A pool cleaner sinks with its left side low because its battery lies there, and this piece has to lift that side with about 0.6 N. It sits on the flat roof of the pump housing, centred 45.5 mm left of the middle, over two upright pegs 44 mm apart that are 4.6 mm thick at the root, 20 mm tall and tapered by 0.6° a side; the space over the roof is 37 mm wide, 74 mm long between the housing's screw bosses, and 31 mm high. It is under water at up to 2 m depth for hours at a time, must not soak or come loose, and is needed 30,000 times a year.

Lift is displaced water, so 0.6 N takes at least 61 cm³, plus the piece's own weight. A block of 35 x 72 x 30 mm nearly fills the space and displaces about 72 cm³, or 0.70 N. Foam of 60 g/L takes 0.04 N of that for its own weight, which leaves 0.66 N. At 45.5 mm from the middle that gives 30 N mm.

The material is rigid closed-cell polypropylene foam: it doesn't soak, and 0.2 bar of water hardly compresses it. A hollow moulded box would lift as much, but one leaking seam would turn it into dead weight. The block is moulded from foam beads, with 1.5° of draft and rounded top edges.

Two holes from below take the pegs. They are 0.6 mm narrower than the pegs and taper with them, so the foam grips along the full length and needs neither glue nor screws. At 21 mm they are 1 mm deeper than the pegs are tall, so the block sits flat on the roof.

CAD program (FreeCAD, mm):

```python
"""Float. Lifts the battery's side and keeps the robot upright as it sinks. It sits on two pegs.
The origin is the middle of its underside, which lies on the pump housing's roof, 45.5 mm left of the cleaner's middle; y runs along its length."""

import math
import FreeCAD as App
import Part
from FreeCAD import Vector

FLOAT_W = 35
FLOAT_L = 72
FLOAT_H = 30
FLOAT_PEGS = (-22, 22)
FLOAT_PEG = (4.6, 20)


def tan(degrees):
    return math.tan(math.radians(degrees))


def oblong(half_u, half_v, radius, z=0.0):
    """A wire round a rectangle with rounded corners, at height z."""
    u, v = half_u - radius, half_v - radius
    arcs = []
    for cu, cv, start in ((u, -v, -90), (u, v, 0), (-u, v, 90), (-u, -v, 180)):
        points = []
        for angle in (start, start + 45, start + 90):
            a = math.radians(angle)
            points.append(Vector(cu + radius * math.cos(a), cv + radius * math.sin(a), z))
        arcs.append(points)
    edges = []
    for (start, crown, end), after in zip(arcs, arcs[1:] + arcs[:1]):
        edges.append(Part.Arc(start, crown, end).toShape())
        edges.append(Part.LineSegment(end, after[0]).toShape())
    return Part.Wire(edges)


def drafted(half_u, half_v, radius, height, draft):
    """A rounded prism on the XY plane that narrows by its draft as it leaves the plane."""
    inset = height * tan(draft)
    bottom = oblong(half_u, half_v, radius)
    top = oblong(half_u - inset, half_v - inset, radius - inset, height)
    return Part.makeLoft([bottom, top], True, True)


def post(u, v, d, height, draft):
    """A round core pin of diameter d at the XY plane."""
    return Part.makeCone(d / 2, d / 2 - height * tan(draft), height, Vector(u, v, 0))


block_of_foam = drafted(FLOAT_W / 2, FLOAT_L / 2, 4, FLOAT_H, 1.5)
top_edges = [e for e in block_of_foam.Edges if e.CenterOfMass.z > FLOAT_H - 0.001]
block_of_foam = block_of_foam.makeFillet(2.5, top_edges)
block_of_foam = block_of_foam.cut([post(0, y, FLOAT_PEG[0] - 0.6, FLOAT_PEG[1] + 1, 0.6) for y in FLOAT_PEGS])

result = block_of_foam
Part.show(result)
```
